- A steel plunger, 30 mm in diameter and nickel-plated, slides 40 mm up and down at 50 mm/s; this part guides it, dry, in clay dust.
- Datum: lower end face of the aluminium sleeve that holds it, up positive.
- Sleeve: 50 mm outside, bore 36 mm and 36 mm deep, with a radial M5 thread 17.5 mm up.
- The plunger's cross pin lies 70 mm below the datum at the bottom of the stroke and 30 mm at the top. Its head is 18 mm across.
- Side load at the pin: about 340 N, when a piece stands off centre.
- It must be replaceable without a press.
- 120 a year.

Dry running against steel in dust suggests acetal, which needs no grease for the dust to stick to. I turn and bore it in one chucking, so bore and seat are concentric.

The side load acts well below the sleeve, so length matters most. The pin's head rises to 21 mm below the sleeve. A flange 15 mm thick uses most of that room and leaves 6 mm. With 35 mm inside the sleeve the bore is 50 mm long. With 340 N at 80 mm from its middle, the edge pressure is about 2.4 MPa, low for acetal.

The bore is 30.25 mm, since plastic swells in damp air and a tight bush would seize. The shank is 35.95 mm and slides into the sleeve by hand.

A groove 5.2 mm wide lies 17.5 mm up, under the M5 thread. A set screw standing in it holds the bush axially. About 1.7 mm of wall remains beneath, which a tightened screw would press into the bore. So the screw is turned in until it touches, backed off a quarter turn (0.2 mm) and held there by medium thread locker; about 1 mm of it still stands in the groove.

The part in build123d (millimetres):

```python
"""Guide bush."""

from build123d import *

def both(size, middle=0):
    return middle - size, middle + size


LEAD_IN = 0.5
GUIDE_SEAT, GUIDE_L, GUIDE_FLANGE, GUIDE_FIT, GUIDE_PLAY = 36, 35, (52, 15), 0.05, 0.25
GUIDE_GROOVE = (33.6, 5.2)
PLUNGER_D = 30


def half_section(points):
    """Radius and height of a turned piece."""
    with BuildSketch(Plane.XZ) as section:
        Polygon(*points, align=None)
    return section.sketch


bore, shank, flange = (PLUNGER_D + GUIDE_PLAY) / 2, (GUIDE_SEAT - GUIDE_FIT) / 2, GUIDE_FLANGE
floor, (low, high) = GUIDE_GROOVE[0] / 2, both(GUIDE_GROOVE[1] / 2, GUIDE_L / 2)
with BuildPart() as part:
    revolve(half_section([(bore + LEAD_IN, -flange[1]), (flange[0] / 2 - 1, -flange[1]), (flange[0] / 2, 1 - flange[1]), (flange[0] / 2, 0), (shank, 0), (shank, low), (floor, low),
                          (floor, high), (shank, high), (shank, GUIDE_L - 1), (shank - LEAD_IN, GUIDE_L), (bore, GUIDE_L), (bore, LEAD_IN - flange[1])]))

result = part.part
```
